Each driven wheel of a 250 kg robot hangs from the underside of a steel base plate, 42 mm above the axle, and this part carries it; two a robot make 400 a year. From the gear motor's mounting face, measured outward along the axle, the wheel's middle lies at 50 mm; the motor has a 47 mm pilot and four M6 threads on a 70 mm circle at 45°, and the wheel's bearing housing, with an 82 mm flange, is clamped from the other side by the same screws. The wheel brings 1,200 N upward and the motor a torque of up to 35 N m, wet carpet lies below, and nothing may hang lower than 50 mm under the axle.

One flat plate can do this: the motor bolts to one face, the bearing housing to the other, and the top edge is welded to the base. I cut it from 6.35 mm S235, the natural partner for a steel base, tumble its edges and powder coat it after welding.

The wheel's load acts 50 − 3.2 = 46.8 mm from the plate's middle, so it bends the plate with 1,200 × 46.8 = 56 N m. At the base the plate is 128 mm wide, but it can't be welded all along: the housing's flange ends 1 mm below the base and the motor's, 80 mm across, 2 mm below it, and a bead there would keep both from seating. The 5 mm fillets on both faces must therefore leave the middle 50 mm free. The other 78 mm carry the load, which gives 107 MPa. Across the bore only 61 mm are left, which gives 137 MPa at most, since the housing's clamped flange shares the load there. Against a yield strength of 235 MPa that leaves a factor of 1.7 for sills and kerbs, to be tested.

The sides taper to 88 mm at the foot, where little load is left, with 30 mm corner radii. The foot ends 44 mm below the axle, just past the housing's flange. The 47.3 mm bore lets the pilot through into the housing.

CAD program (FreeCAD, mm):

```python
"""Wheel bracket. z runs outward along the axle from the robot's middle, so that the motor's mounting face lies at z = 172; y is up from the axle."""

import math
import FreeCAD as App
import Part
from FreeCAD import Vector

Z = Vector(0, 0, 1)
T6 = 6.35
CLEAR = {3: 3.4, 4: 4.5, 5: 5.5, 6: 6.6, 8: 9}  # clearance holes, ISO 273 medium
BASE_Z = 112
WHEEL_D = 140
WHEEL_Z = WHEEL_D / 2
BRACKET_X, DRIVE_PCD, DRIVE_PILOT = 172, 70, 47


def rounds(places, way, d, length):
    """Round bosses or holes that start at each of the places."""
    return [Part.makeCylinder(d / 2, length, Vector(*at), way) for at in places]


def circle_of(count, d, z=0, start=0, about=(0, 0)):
    """Places evenly spaced on a circle of diameter d."""
    return [(about[0] + d / 2 * math.cos(a), about[1] + d / 2 * math.sin(a), z) for a in (math.radians(start + 360 * k / count) for k in range(count))]


top = BASE_Z - WHEEL_Z
corners = [(-64, top), (-44, -44), (44, -44), (64, top)]
points = [Vector(x, y, BRACKET_X) for x, y in corners]
p = Part.Face(Part.makePolygon(points + points[:1])).extrude(Z * T6)

# the two lower corners
lower = [e for e in p.Edges if e.BoundBox.ZLength > T6 / 2 and e.CenterOfMass.y < 0]
p = p.makeFillet(30, lower)

p = p.cut(rounds([(0, 0, BRACKET_X)], Z, DRIVE_PILOT + 0.3, T6))
p = p.cut(rounds(circle_of(4, DRIVE_PCD, BRACKET_X, 45), Z, CLEAR[6], T6))

result = p
Part.show(result)
```
